This shaft end drives one wheel of a heavy rail cart and passes torque on to the opposite wheel.

Along the axis from the outer end, in mm:
- 0 to 120: a gearmotor's hollow shaft, bore 30, key 8 × 7 × 80. The motor hangs on this shaft; two screws in rubber rings tie it to the cart's leg, which takes its torque and keeps it from sliding off.
- 121 to 172 and 315 to 366: flange bearings, bore 40. Their balls run 177 apart.
- 191 to 296: the wheel's hub, bore 40, key 12 × 8 × 70.
- From 379 inward: an axle tube, 50.8 outside and 41.3 inside, to be joined permanently and in line.

Wheel load is 10.5 kN. Torque is 230 Nm rated and 340 Nm at peak, in both directions, at 30 rpm. Bearings and wheel are fitted from the outer end. The yearly need is 30.

Diameters have to fall toward the outer end so that bearings, wheel and motor slide on in turn. That makes it a turned part: 30 mm for 120 mm, 40 mm for 247 mm, then a 50 mm collar 12 mm long. Behind the collar a 41 mm spigot, 40 mm long, centres the tube while it is welded. S355 welds well, which C45 does not without preheating.

Taken as a point load midway between the bearings, the wheel bends the shaft with 10.5 kN × 0.177 m / 4 = 465 Nm. At the 40 mm seat, less its keyseat, that is about 87 MPa. The 30 mm seat carries the full 340 Nm at about 69 MPa of shear.

Both keyseats lie on one side, so they are milled in one clamping. The seats are turned 0.02 mm under size, and each step has a 1 mm lead-in so that rings and hubs start easily.

The part in build123d (millimetres):

```python
"""Axle drive stub."""

from collections import namedtuple
from build123d import *

IN = 25.4
HEAVY = 15.88
LIGHT_WALL = 3 * IN / 16
PLAY = 0.02  # a keyed seat's clearance, off the shaft
Section = namedtuple("Section", "w h wall r", defaults=(0, 0))  # w lies along the next axis after the bar's own
Pipe = namedtuple("Pipe", "d wall")


def flat(w, h):
    """A flat bar, in inches."""
    return Section(w * IN, h * IN)


END_THREAD = 24
KEYS = {22: (6, 6, 3.5), 25: (8, 7, 4), 30: (8, 7, 4), 40: (12, 8, 5), 60.325: (18, 11, 7)}  # DIN 6885: width, height, depth in the shaft
Housing = namedtuple("Housing", "bore height span length width base bolt grub")
UCFL208 = Housing(40, 51, 144, 175, 100, 15, 14, 8)
WORM_W = 120
FLOOR_RAIL = flat(3, 1.5)
RAIL_Y = 1320
WHEEL_Y = RAIL_Y - FLOOR_RAIL.w / 2 - 1.5
FLANGE_W = 15
TREAD_W = 65
WHEEL_HUB_W = 25
WHEEL_LENGTH = FLANGE_W + TREAD_W + WHEEL_HUB_W
WHEEL_MID, FORK = WHEEL_Y - FLANGE_W + WHEEL_LENGTH / 2, WHEEL_LENGTH + 6 + 2 * HEAVY  # each wheel runs between its leg's two sides, with a bearing on each
AXLE_SEAT = FORK + 2 * UCFL208.height + 2
Stub = namedtuple("Stub", "end steps keys tube tapped", defaults=(False,))  # end: its outer end's distance from the cart's middle, which does not shape the part; steps: (diameter, length) inward; keys: (seat, middle, length)
AXLE_TUBE = Pipe(2 * IN, LIGHT_WALL)
SPIGOT = 40
AXLE_STUB = Stub(WHEEL_MID + AXLE_SEAT / 2, [(40, AXLE_SEAT), (50, 12)], [(40, AXLE_SEAT / 2, 70)], AXLE_TUBE)
AXLE_DRIVE_STUB = Stub(AXLE_STUB.end + WORM_W, [(30, WORM_W), *AXLE_STUB.steps], [(30, WORM_W / 2, 80), (40, WORM_W + AXLE_SEAT / 2, 70)], AXLE_TUBE)
WAYS = {"+X": (1, 0, 0), "-X": (-1, 0, 0), "+Y": (0, 1, 0), "-Y": (0, -1, 0), "+Z": (0, 0, 1), "-Z": (0, 0, -1)}
UNDER = (Align.CENTER, Align.CENTER, Align.MAX)


def at(x=0, y=0, z=0, up="+Z", along=None):
    """A place whose own z points 'up' and whose own x points 'along'."""
    return Plane((x, y, z), x_dir=WAYS[along or ("+Y" if up[1] == "X" else "+X")], z_dir=WAYS[up]).location


def drill(face, level, d, depth, points):
    """Holes into the face that looks along 'face' and lies at 'level'; points give the other two coordinates."""
    k = "XYZ".index(face[1])
    with Locations(*[at(*p[:k], level, *p[k:], up=face) for p in points]):
        Cylinder(d / 2, depth, align=UNDER, mode=Mode.SUBTRACT)


def outline(points, plane=Plane.XY):
    with BuildSketch(plane) as shape:
        with BuildLine():
            Polyline(*points, close=True)
        make_face()
    return shape.sketch


def turned(points, mode=Mode.ADD):
    """Revolves (radius, z) points about z."""
    revolve(outline(points, Plane.XZ), Axis.Z, mode=mode)


def keyseat(seat, middle, length):
    """A shaft's round-ended keyseat, toward +y."""
    w, _, depth = KEYS[seat]
    with BuildSketch(Plane((0, seat / 2 - depth, middle), x_dir=(0, 0, 1), z_dir=(0, 1, 0))) as slot:
        SlotOverall(length, w)
    extrude(slot.sketch, depth + 1, mode=Mode.SUBTRACT)


def stub_length(stub):
    return sum(length for _, length in stub.steps)


def stub_contour(stub):
    """(radius, z) from the outer end to the spigot's end, with a lead-in at each step."""
    points, z = [], 0
    for d, length in stub.steps:
        r = (d - PLAY * (d in KEYS)) / 2
        points += [(r - 1, z), (r, z + 1), (r, z + length)]
        z += length
    r = stub.tube.d / 2 - stub.tube.wall - 0.15
    return points + [(r, z), (r, z + SPIGOT - 1), (r - 1, z + SPIGOT)]


stub = AXLE_DRIVE_STUB

with BuildPart() as p:
    turned([(0, 0), *stub_contour(stub), (0, stub_length(stub) + SPIGOT)])
    for key in stub.keys:
        keyseat(*key)
    if stub.tapped:
        drill("-Z", 0, 8, END_THREAD, [(0, 0)])

result = p.part
```
